A cable gland is tightened by this hollow screw, which pushes a loose steel washer onto a rubber seal while the cable, up to 12 mm thick, runs through it. It works in a PG13.5 thread (20.4 mm major, 1.411 pitch) cut 7.2 mm deep from the rim of a nickel-plated brass barrel. From that rim, the washer's face lies 4.0 mm down when finger-tight and 6.5 mm down at the last stop, where the screw must land on the rim. The washer is 18.9 by 13 by 0.61 mm, and rubber presses evenly on its far side with 1,140 N. An open spanner applies 4 N m. Finger-tight, the screw may rise 7 mm above the rim, within a 28 mm circle. It is used outdoors from -25 to +100 °C, and 200,000 are made a year.

The shank is 6.5 mm long, so the head lands on the rim exactly at the last stop. The head is 2.5 mm thick and stands 5 mm above the rim when finger-tight.

Nickel-plated brass C360 matches the barrel. The screw is turned complete from drawn 20 mm hexagon bar, whose flats fit a common spanner. They also take 0.2 mm off the thread's crests in six places, which this load allows. A relief under the head gives the thread its run-out.

The 17 mm bore leaves 1 mm of wall at the relief. At the tip it narrows to 16 mm, because the rubber's pressure on the washer centres on a diameter of 16.1 mm; a 17 mm tip would leave that load unsupported and let the washer dish. A cone 1 mm long guides the cable into the narrow part, and a 0.6 mm radius at the mouth spares its sheath.

The model, in OpenSCAD:

```openscad
// Pressure screw.

$fn = 96;

THREAD_D = 20.4;
ROOT_D = 19;  // a male thread's root and relief, just under the basic 19.06
THREAD_DEPTH = (THREAD_D - ROOT_D) / 2;
RELIEF_W = 1.1;
CROWN_ANGLE = 20;
HEAD_AF = 20;
HEAD_D = 22.5;
HEAD_FACE_D = 19.8;
HEAD_T = 2.5;
SCREW_BORE = 17;
MOUTH_R = 0.6;
SHANK_L = 6.5;
SHANK_LEAD = 0.5;
TIP_BORE = 16;  // the narrowed tip covers the washer's rim
TIP_LAND = 0.5;
TAPER_L = 1;
eps = 0.01;

// How far the cone on a hexagon falls from inner_d to outer_d.
function crown(outer_d, inner_d) = (outer_d - inner_d) / 2 * tan(CROWN_ANGLE);

// Outline [r, z] of a male thread, from its chamfered tip into the relief under the shoulder at z = 0.
function spigot(length, lead) = [
    [ROOT_D / 2, -length],
    [THREAD_D / 2, lead - length],
    [THREAD_D / 2, -RELIEF_W - THREAD_DEPTH],
    [ROOT_D / 2, -RELIEF_W]
];

// The mouth is rounded to spare the sheath
function mouth() = [
    for (a = [90 : 7.5 : 180])
        [SCREW_BORE / 2 + MOUTH_R + MOUTH_R * cos(a), HEAD_T - MOUTH_R + MOUTH_R * sin(a)]
];

module screw() {
    intersection() {
        // Threaded shank, head and cable bore. A cone leads the cable into the narrowed tip, which backs
        // the washer where the rubber loads it
        rotate_extrude()
            polygon(concat(
                spigot(SHANK_L, SHANK_LEAD),
                [
                    [ROOT_D / 2, 0],
                    [HEAD_D / 2, 0],
                    [HEAD_D / 2, HEAD_T - crown(HEAD_D, HEAD_FACE_D)],
                    [HEAD_FACE_D / 2, HEAD_T]
                ],
                mouth(),
                [
                    [SCREW_BORE / 2, TIP_LAND + TAPER_L - SHANK_L],
                    [TIP_BORE / 2, TIP_LAND - SHANK_L],
                    [TIP_BORE / 2, -SHANK_L]
                ]
            ));
        // Flats for a 20 mm spanner, DIN 475; being the bar's own, they also graze the thread's crests
        translate([0, 0, -SHANK_L - eps])
            cylinder(r = HEAD_AF / 2 / cos(30), h = SHANK_L + HEAD_T + 2 * eps, $fn = 6);
    }
}

screw();
```
